- Gives a clean edge to an inside corner of a conveyor's lift tower, which is seen through clear guards.
- Two cross rails are welded to a post's side. All three are 50 mm square tubes, and their inner faces are flush. Under the roof a third such rail runs from the post at right angles to the cross rails, with its side in line with the post's, and closes the corner. Measure from the post's side, and from the floor.
- The rails are centred at 1,405 and 1,875 mm. Each has an M5 thread in its face, 22 mm from the post.
- Keep 4 mm from the post for the weld fillets.
- It should cover the corner from 1,100 mm or lower up to near a roof at 1,900 mm.
- Free room is 60 mm along the rails and 60 mm out from them.
- No load beyond a knock from a hand or a cable. One per machine, 40 a year.

A straight edge with no real load is a job for stock angle. I take 30 × 30 × 3 mm in 6063-T6, sawn to 835 mm and anodised; it needs no folding.

One leg lies flat on the two rails. The other stands 30 mm out from them, past the post's flush face. Its outer face is 4 mm from the line of the post's side, so that the angle keeps off the welds. The trim ends at 1,895 mm, 5 mm under the roof.

Two 7 mm holes face the threads in the rails, 18 mm from the angle's corner. The usual 5.5 mm would allow only 0.5 mm of error over the 470 mm between the threads, and rails welded in one by one can be 1 to 2 mm out. A 7 mm hole allows 2 mm and is still covered by the 9.5 mm head of an M5 button screw. The lower 345 mm hangs free below the first screw. The second leg makes that length stiff enough against a knock, where a flat strip would bend.

CAD program (CadQuery, mm):

```python
"""Corner trim.

x = 0 is the faces of the rails, y = 0 is 4 mm from the post's side, and z = 0 is 1060 above the floor.
TRIM_Y and TRIM_SCREW_Y count from the tower's middle, where the post's side is at -400.
"""

import cadquery as cq

SHEET_HOLE = 7  # for M5: 1 all round, to suit the welded frame
TUBE = 50
HALF = TUBE / 2
TOWER_H = 1900
FRAME_Z = 115
BASE_Z = FRAME_Z + HALF
TOP_Z = TOWER_H - HALF
LADDER_Z = (BASE_Z, 395, 1405, TOP_Z)
TRIM, TRIM_Z, TRIM_Y, TRIM_SCREW_Y = (30, 3), (1060, 1895), -396, -378

trim = (
    cq.Workplane("XY")
    .polyline([
        (0, 0),
        (TRIM[0], 0),
        (TRIM[0], TRIM[1]),
        (TRIM[1], TRIM[1]),
        (TRIM[1], TRIM[0]),
        (0, TRIM[0]),
    ])
    .close()
    .extrude(TRIM_Z[1] - TRIM_Z[0])
)
holes = (
    cq.Workplane("YZ")
    .pushPoints([(TRIM_SCREW_Y - TRIM_Y, z - TRIM_Z[0]) for z in LADDER_Z[2:]])
    .circle(SHEET_HOLE / 2)
    .extrude(TRIM[1])
)

result = trim.cut(holes)
```
